Air enters each finger bellows of a rehabilitation glove through this fitting, at -55 to 120 kPa. Take the middle of the first clip, on the bellows' axis, as datum. The clip's bore is 9 mm and reaches 3.25 mm either way. On the finger side the bellows' neck, 9 mm outside and 8 mm inside, runs from 0.4 to 3.25 mm and must be joined airtight. It is a polypropylene-based elastomer. On the wrist side a wall stands 5.45 mm from the datum, its top edge 5 mm below the axis; it must take the bellows' thrust of 18.5 N. Below the level of that edge, the space between clip and wall is a groove 9 mm wide. A 6 x 4 mm polyurethane tube pushes on from the wrist, in line with the axis. The yearly need is 150,000.

The neck can be heat-welded all round if the fitting is polypropylene too, so no clamp or glue is needed. It slides onto an 8 mm seat up to a small shoulder. The weld covers π x 8 x 2.85 = 72 mm², so 18.5 N shears it by only 0.26 MPa.

The thrust needs a flange, because the wall's edge is 5 mm below the axis and a body that fits the 9 mm clip would pass over it. A 13 mm flange overlaps the wall by 1.5 mm at the middle, about 8.5 mm², which gives 2.2 MPa. It is 2 mm thick and fits between clip and wall. Where it enters the 9 mm groove, 5 mm below the axis, it is 2 x √(6.5² - 5²) = 8.3 mm wide, so it clears the sides too.

The tube's nipple is 4.4 mm at its stem, with one square-backed barb of 5 mm. Its way is 2.1 mm at the tip and opens to 5.6 mm inside the seat. A stepped pin cores both from the wide end, and the mould parts along the axis to free the barb.

The model, in OpenSCAD:

```openscad
// Root nipple, Z toward the finger. Its flange stands between the clip and the wall on the wrist side, which takes the thrust.

$fn = 96;
eps = 0.01;

DRAFT = 1;
TAPER = tan(DRAFT);
BELLOWS_WALL = 0.5;
LAND_R = 4.5;
COLLAR_L = 6.5;
CAP_L = 10;
LEG_PLAY = 0.1;
CAP_WALL = 1.3;
GROOVE_END = CAP_L - COLLAR_L / 2 - CAP_WALL;
NIPPLE_BORE = 5.6;
STOP_L = 0.8;
LEAD_IN = 0.4;
FLANGE_R = 6.5;
FLANGE_L = 2;
NIPPLE_R = LAND_R - BELLOWS_WALL;
TUBE_D = 6;
TUBE_BORE = 4;
BARB_L = 5.5;
BARB_LAND = 2.5;
BARB_GRIP = 0.4;
BARB_RISE = 0.6;
PORT_D = 2.1;

back = -(GROOVE_END - LEG_PLAY);
front = back + FLANGE_L;
lean = FLANGE_R * TAPER;

// A nipple for a tube of that bore, from root to tip; the barb has a square back.
module barb(bore) {
    stem = (bore + BARB_GRIP) / 2;
    rotate_extrude()
        polygon([
            [0, -eps],
            [stem, -eps],
            [stem, BARB_LAND],
            [stem + BARB_RISE / 2, BARB_LAND],
            [bore / 2, BARB_L],
            [0, BARB_L]
        ]);
}

// The cored way through a nipple, d across at its tip, and on for depth behind its root.
module port(d, depth) {
    translate([0, 0, -depth - eps])
        cylinder(
            h = BARB_L + depth + 2 * eps,
            r1 = d / 2 + (BARB_L + depth + eps) * TAPER,
            r2 = d / 2 - eps * TAPER
        );
}

// (r, z) from the clip's middle: the neck's stop, and the seat that it is welded to.
nipple_line = [
    [LAND_R - LEG_PLAY, STOP_L / 2],
    [NIPPLE_R, STOP_L / 2],
    [NIPPLE_R, COLLAR_L / 2],
    [NIPPLE_R - LEAD_IN, COLLAR_L / 2 + LEAD_IN],
    [NIPPLE_BORE / 2, COLLAR_L / 2 + LEAD_IN]
];

module root_port() {
    translate([0, 0, back])
        rotate([180, 0, 0])
            children();
}

difference() {
    union() {
        rotate_extrude()
            polygon(concat(
                [
                    [0, back],
                    [TUBE_D / 2, back],
                    [FLANGE_R, back + lean],
                    [FLANGE_R, front - lean],
                    [LAND_R - LEG_PLAY, front]
                ],
                nipple_line,
                [
                    [NIPPLE_BORE / 2 - 0.1, front],
                    [0, front]
                ]
            ));
        root_port() barb(TUBE_BORE);
    }
    root_port() port(PORT_D, FLANGE_L);
}
```
